- This is the tub-side half of the left track's frame; it bears the track's wheels together with an outer half that meets it at the track's middle plane.
- Places are (forward of the drive axis, above the floor); depths run from the middle plane toward the tub.
- Five 3 mm axles turn at (10, 76.5), (31, 81), (66.5, 64.5), (87.5, 30.5) and (45, 14). Wheel hubs start at depth 6.1.
- A drive journal turns at (0, 33), 14.07 across at the plane and 13.95 at depth 5.8.
- The outer half has three bosses, about 5.6 across, reaching depth 4 at (17, 67.5), (66, 38) and (40, 27), for 2.6 x 10 screws from the tub side.
- Two support pegs, 5.7 across, enter at (49, 67) and (45.4, 45), with shoulders at depth 5.8.
- The drive wheel, radius 29, has notches at depths 6.5 to 10.5; screen them where no belt covers them.
- Load: 57 N from the floor. Quantity: 100,000 a year.

Hubs at 6.1 leave room for a frame 5.8 deep with 0.3 of end play. I make it a moulded ABS dish, open at the middle plane, with a 1.8 floor and walls and 1.3 ribs between the bearings.

The bearings are plain bores through the full depth. Those for the axles are 3.3 at their narrowest. The journal's bore tapers from 14.26 to 14.15, following the journal, so the play is 0.2 all along and the bore still draws from the mould.

Collars 2 high take the outer half's bosses in 5.8 sockets. They only bring the halves roughly together; the axles and journal line up the bores before the screws are tightened. The pegs have close holes, since they place the whole track. The screws' heads sit on pads 0.4 proud.

A curved wall 1.8 thick stands 3.2 off the drive wheel's forward side and reaches depth 15, past the notches. The belt leaves 226° of the wheel bare, from straight down to 46° behind the top. A wall of 85°, from 30° below straight forward to 55° above, would screen too little: fingers could still reach notches above and below it. So the arc runs from 46° below to 92° above, where it comes within 2 mm of the belt's lugs. Past each end of a plain arc, a wedge between wheel and belt would still admit a 7 mm finger from the side, so the wall bends there and runs on beside the lugs, 2 mm off them, until it is 1 mm off the wheel. That leaves a gap of about 5 mm, still to be tried with a child's finger probe.

The frame's nose round the journal has a radius of 25 to carry the wall; with 13, the bent ends would overhang the floor by up to 5.5 mm. I ask the outer half's designer for the same nose, so that the rims of the halves still meet, and for the same wall on that side.

CAD program (build123d, mm):

```python
"""Left frame."""

import math
from functools import cache
from build123d import *

WALL = 1.8
DRAFT, FINE_DRAFT = 1.0, 0.6            # shells; ribs, bores and treads
RIB = 1.3
LEAD_IN, INSIDE_R = 0.4, 0.7
SCREW_HOLE = 2.9
SCREW_SEAT = 0.4
SLIP = 0.1                                                          # on the diameter of a peg or pilot that only locates
BELT_T = 2.5
CLEAT_H = 2.5
BELT_TIGHT = 1                          # the belt is 1.6% short, about 11 N of tension; drawn unstretched, this far into the wheels
DRIVE_R = 29
FRONT_R = 26.5
SMALL_R = 10
UNDER_WHEEL = BELT_T + CLEAT_H - BELT_TIGHT
AXIS_Z = UNDER_WHEEL + DRIVE_R
DRIVE_AT = (0, AXIS_Z)
ROLLER_AT = (10, 76.5)
TOP_AT = (31, 81)
SLOPE_AT = (66.5, 64.5)
FRONT_AT = (87.5, UNDER_WHEEL + FRONT_R)
ROAD_AT = (45, UNDER_WHEEL + SMALL_R)   # road wheel
END_PLAY = 0.3
FRAME_HALF = 5.8
HUB_FROM = FRAME_HALF + END_PLAY
AXLE_BORE = 3.3
HUB_D = 6.4
DRIVE_HUB_D, JOURNAL_D, JOURNAL_PLAY = 17.6, 14.2, 0.2                      # the bores follow the journal's draft
IDLERS = {"carrier": ROLLER_AT, "top": TOP_AT, "slope": SLOPE_AT, "front": FRONT_AT, "road": ROAD_AT}
FRAME_SCREWS = [(17, 67.5), (66, 38), (40, 27)]
FRAME_NOSE_R, FRAME_CORNER_R, FRAME_ROLLER_R = 25, 7.5, 4.6                 # outline; the nose carries the guard's ends
GUARD_R, GUARD_TO, GUARD_GAP = 32.2, 15, 1                                  # the guard's ends come this near to the drive wheel
BARE = (-90, 136)                       # degrees: the drive wheel's arc without belt
LUG_H = 2.6                             # the belt's lugs
GUARD_FLAT = DRIVE_R - LUG_H - 2        # from the drive axis to the outside of the guard's bent ends, 2 off the lugs
BOSS_D, COLLAR_H = 5.6, 2
ARM_TOP = (49, 67)
PEGS = [ARM_TOP, (45.4, 45)]
PEG_END_D = 5.5                                                             # in frame and cover


def lean(height, angle=DRAFT):
    return abs(height) * math.tan(math.radians(angle))


def polar(centre, radius, angle):
    return (centre[0] + radius * math.cos(math.radians(angle)), centre[1] + radius * math.sin(math.radians(angle)))


def bearing(a, b):
    return math.degrees(math.atan2(b[1] - a[1], b[0] - a[0]))


def shape(points, rounds=(), radius=0):
    """A polygon, with the corners whose numbers are listed rounded."""
    with BuildSketch() as sketch:
        Polygon(*points, align=None)
        if rounds:
            fillet([sketch.vertices().sort_by_distance((*points[k], 0))[0] for k in rounds], radius)
    return sketch.sketch


def discs(places, d, bore=0):
    with BuildSketch() as sketch:
        with Locations(*places):
            Circle(d / 2)
            if bore:
                Circle(bore / 2, mode=Mode.SUBTRACT)
    return sketch.sketch


def strip(a, b, width=RIB):
    turn = bearing(a, b) + 90
    return shape([polar(a, width / 2, turn), polar(a, -width / 2, turn), polar(b, -width / 2, turn), polar(b, width / 2, turn)])


def prism(sketch, z0, z1, angle=DRAFT):
    """The sketch at z0, drawn up or down to z1; its sides lean inward by the draft."""
    solids = []
    for face in sketch.faces():
        with BuildPart() as body:
            extrude(face.moved(Pos(0, 0, z0)), abs(z1 - z0), dir=(0, 0, z1 - z0))
            if angle:
                sides = [f for f in body.faces() if abs(f.normal_at().Z) < 0.5]
                draft(sides, Plane((0, 0, z0), z_dir=(0, 0, z1 - z0)), angle)
        solids += body.solids()
    return solids


def dished(sketch, z0, z1):
    """A drafted hollow whose floor, at z1, has rounded edges."""
    hollow = prism(sketch, z0, z1)[0]
    return hollow.fillet(INSIDE_R, hollow.edges().group_by(Axis.Z)[-1 if z1 > z0 else 0])


def turned(profile, at=(0, 0)):
    """A body of revolution about an upright axis from (radius, z) corners."""
    with BuildPart() as body:
        with BuildSketch(Plane.XZ):
            Polygon(*profile, align=None)
        revolve(axis=Axis.Z)
    return body.solid().moved(Pos(*at))


def pilot(d, mouth, floor, at=(0, 0)):
    """A cored hole with a lead-in and draft; d is its size at the floor."""
    way = math.copysign(LEAD_IN, floor - mouth)
    wide = d / 2 + lean(floor - mouth - way, FINE_DRAFT)
    return turned([(0, mouth), (wide + LEAD_IN, mouth), (wide, mouth + way), (d / 2, floor), (0, floor)], at)


def looped(circles):
    """Arcs (centre, radius, from, to) of a band drawn clockwise round the circles."""
    normals = []
    for (a, ra), (b, rb) in zip(circles, circles[1:] + circles[:1]):
        normals.append(bearing(a, b) + math.degrees(math.acos((ra - rb) / math.dist(a, b))))
    return [(c, r, normals[k - 1], normals[k - 1] - (normals[k - 1] - normals[k]) % 360) for k, (c, r) in enumerate(circles)]


def band(arcs, out=0):
    """The face inside the arcs and their tangents, grown by out."""
    with BuildSketch() as sketch:
        with BuildLine():
            for (c, r, a0, a1), (c2, r2, b0, _) in zip(arcs, arcs[1:] + arcs[:1]):
                end, start = polar(c, r + out, a1), polar(c2, r2 + out, b0)
                ThreePointArc(polar(c, r + out, a0), polar(c, r + out, (a0 + a1) / 2), end)
                if math.dist(end, start) > 1e-6:
                    Line(end, start)
        make_face()
    return sketch.sketch


def journal(z):
    """The journal's radius at z outboard of the track's middle plane."""
    return JOURNAL_D / 2 - lean(HUB_FROM - z, FINE_DRAFT)


@cache
def frame_arcs():
    return looped([(DRIVE_AT, FRAME_NOSE_R), *((at, FRAME_ROLLER_R if at == ROLLER_AT else FRAME_CORNER_R) for at in IDLERS.values())])


def guard():
    """An arc round the drive wheel's bare side; its ends bend to run beside the belt's lugs until they near the wheel."""
    outer, near, front = GUARD_R + WALL, DRIVE_R + GUARD_GAP, sum(BARE) / 2
    corners = [(outer, GUARD_FLAT), (near, GUARD_FLAT), (near, GUARD_FLAT - WALL), (GUARD_R, GUARD_FLAT - WALL)]
    low, high = [[polar(DRIVE_AT, r, belt + way * math.degrees(math.acos(flat / r))) for r, flat in corners]
                 for belt, way in zip(BARE, (1, -1))]
    with BuildSketch() as sketch:
        with BuildLine():
            ThreePointArc(low[0], polar(DRIVE_AT, outer, front), high[0])
            Polyline(*high)
            ThreePointArc(high[-1], polar(DRIVE_AT, GUARD_R, front), low[-1])
            Polyline(*low[::-1])
        make_face()
    return sketch.sketch


def frame_shell():
    """What frame and cover share: a ribbed dish with the bearings and the guard round the drive wheel."""
    floor, axles = FRAME_HALF - WALL, list(IDLERS.values())
    with BuildPart() as shell:
        add(prism(band(frame_arcs()), 0, FRAME_HALF))
        add(dished(band(frame_arcs(), -WALL), 0, floor), mode=Mode.SUBTRACT)
        add(prism(guard(), FRAME_HALF, GUARD_TO))
        # Bearings and ribs
        add(prism(discs(axles, HUB_D + 0.4), floor, 0))
        add(prism(discs([DRIVE_AT], DRIVE_HUB_D), floor, 0))
        for a, b in ((DRIVE_AT, SLOPE_AT), (DRIVE_AT, ROAD_AT), (ROAD_AT, FRONT_AT), (TOP_AT, (TOP_AT[0], 21))):
            add(prism(strip(a, b), floor, 1, FINE_DRAFT))
        add([pilot(AXLE_BORE, FRAME_HALF, 0, at) for at in axles], mode=Mode.SUBTRACT)
    return shell.part


def journal_bore(outboard):
    """The drive wheel's bearing: one taper through cover and frame, with even play. outboard: 1 where z runs away from the tub, -1 where toward it."""
    mouth, end = (FRAME_HALF, 0) if outboard > 0 else (0, FRAME_HALF)
    return pilot(2 * journal(outboard * end) + JOURNAL_PLAY, mouth, end, DRIVE_AT)


@cache
def make_left_frame():
    floor = FRAME_HALF - WALL
    with BuildPart() as frame:
        add(frame_shell())
        add(journal_bore(-1), mode=Mode.SUBTRACT)
        add(prism(discs(FRAME_SCREWS, BOSS_D), FRAME_HALF, FRAME_HALF + SCREW_SEAT))
        # Collars that locate the cover's bosses and the arm's pegs
        add(prism(discs(FRAME_SCREWS + PEGS, BOSS_D + 2.8), floor, floor - COLLAR_H))
        add([pilot(BOSS_D + 0.2, floor - COLLAR_H, floor, at) for at in FRAME_SCREWS], mode=Mode.SUBTRACT)
        add([pilot(PEG_END_D + 2 * lean(floor, FINE_DRAFT) + SLIP, FRAME_HALF, 0, at) for at in PEGS], mode=Mode.SUBTRACT)
        add(prism(discs(FRAME_SCREWS, SCREW_HOLE), floor, FRAME_HALF + SCREW_SEAT, 0), mode=Mode.SUBTRACT)
    return frame.part


result = make_left_frame()
```
